Seventy-eight air tubes come up from the palm of a haptic glove at the edge of its case. They must part from the case's port block as one, without cutting.

Datum: the middle of the joint face, x along the hand, z up to the block.

- Block: bores of 0.6 mm in three groups of 26, centred at x = -25.5, 0 and 25.5, spaced 0.8 mm in x, alternately at y = +0.7 and -0.7.
- Four 1.7 × 8 mm self-tapping screws at x = ±12.75 and ±38.25, which reach 5 mm below the face.
- Three gaskets, 21.8 × 3.8 × 1.2 mm, which stay on your part and want a quarter of squeeze.
- Tubes: silicone, 0.8 mm outside, 0.5 mm bore, from below in three ribbons.

The slot in the case is 81 by 4.3 mm. Air is at 1 bar, and the screws may be undone a few times in the glove's life. 150 a year.

One bar with all 78 lines means four screws to undo instead of a connector for each ribbon. It is 80.4 mm long and 3.8 mm wide, which fills the slot with 0.3 mm to spare at each end.

It is printed in resin, because 78 bores of 0.5 mm at this spacing would be slow to drill, and powder would clog them. They are flushed before curing.

The gaskets lie in three recesses, 0.9 mm deep. Between and beyond them stand lands about 3.5 mm wide, which hold the screws and bottom on the block, so each gasket is clamped at both its ends.

From below, each tube is bonded into a tapered socket 3.5 mm deep, 1.05 mm wide at the mouth. In staggered rows the mouths keep 0.55 mm of resin between them. The body is 6 mm high: recess, socket and 1.6 mm of plain bore between. The screws' 1.35 mm pilots go right through.

CAD program (build123d, mm):

```python
"""Palm plug."""

import math
from build123d import *

SMALL_PILOT = 1.35
TIP_PITCH = 4.4
TIP_CELLS = ((0, 0), *((TIP_PITCH * math.cos(k * math.pi / 3), TIP_PITCH * math.sin(k * math.pi / 3)) for k in range(6)))
LINE_PITCH = 0.9
LINE_BORE = 0.5
TIP_LINES = len(TIP_CELLS) + 4
SOCKET_L, SOCKET_GAP, STAGGER = 3.5, 0.25, 0.7
PALM_CELLS = tuple((row, place) for row in range(3) for place in range(9 if row else 8))
PALM_LINES = len(PALM_CELLS)
PALM_LINE_PITCH = 0.8
PLAY = 0.2
PORT = (5, 16.6, 3.8)
GASKET_T = 1.2
GASKET_RIM = 0.9
GASKET_SEAT = 0.75 * GASKET_T  # the plug's lands bottom on the block, and set this squeeze
PALM_PORT = (80.4, 6.8, 5)
PALM_PORT_PITCH = 25.5
PALM_PLUG_H = 6
ADD = Mode.ADD
CUT = Mode.SUBTRACT


def block(xs, ys, zs, mode=ADD, at=Pos()):
    """A box between the given faces; a single number is a width about the middle."""
    (x0, x1), (y0, y1), (z0, z1) = (sorted(v) if isinstance(v, tuple) else (-v / 2, v / 2) for v in (xs, ys, zs))
    with Locations(at * Pos(x0, y0, z0)):
        Box(x1 - x0, y1 - y0, z1 - z0, align=Align.MIN, mode=mode)


def posts(places, d, z0, z1, mode=ADD, at=Pos()):
    """Round posts, or holes, along z."""
    with Locations(*[at * Pos(x, y, (z0 + z1) / 2) for x, y in places]):
        Cylinder(d / 2, abs(z1 - z0), mode=mode)


def line_places(count=TIP_LINES, pitch=LINE_PITCH, x=0, y=0):
    """Where a ribbon's tubes end, in two staggered rows."""
    return [(x + (k - (count - 1) / 2) * pitch, y + STAGGER * (-1) ** k) for k in range(count)]


def tube_sockets(places, d, at, mode=CUT):
    """Tapered sockets that open toward z."""
    with Locations(*[at * Pos(x, y, -SOCKET_L / 2) for x, y in places]):
        Cone(d / 2 - 0.025, (d + SOCKET_GAP) / 2, SOCKET_L, mode=mode)


def palm_groups():
    return [k * PALM_PORT_PITCH for k in (-1, 0, 1)]


def palm_ports():
    return [place for x in palm_groups() for place in line_places(PALM_LINES, PALM_LINE_PITCH, x)]


def palm_screws():
    return [((k - 1.5) * PALM_PORT_PITCH, 0) for k in range(4)]


with BuildPart() as part:
    block(PALM_PORT[0], PORT[2], (-PALM_PLUG_H, 0))
    chamfer(part.edges().group_by(Axis.Z)[0], 0.3)
    for x in palm_groups():
        block((PALM_LINES - 1) * PALM_LINE_PITCH + 2 * GASKET_RIM + PLAY, PORT[2], (-GASKET_SEAT, 0), CUT, Pos(x, 0, 0))
    posts(palm_ports(), LINE_BORE, -PALM_PLUG_H, 0, CUT)
    tube_sockets([(x, -y) for x, y in palm_ports()], PALM_LINE_PITCH, Pos(0, 0, -PALM_PLUG_H) * Rot(180, 0, 0))
    posts(palm_screws(), SMALL_PILOT, -PALM_PLUG_H, 0, CUT)

result = part.part
```
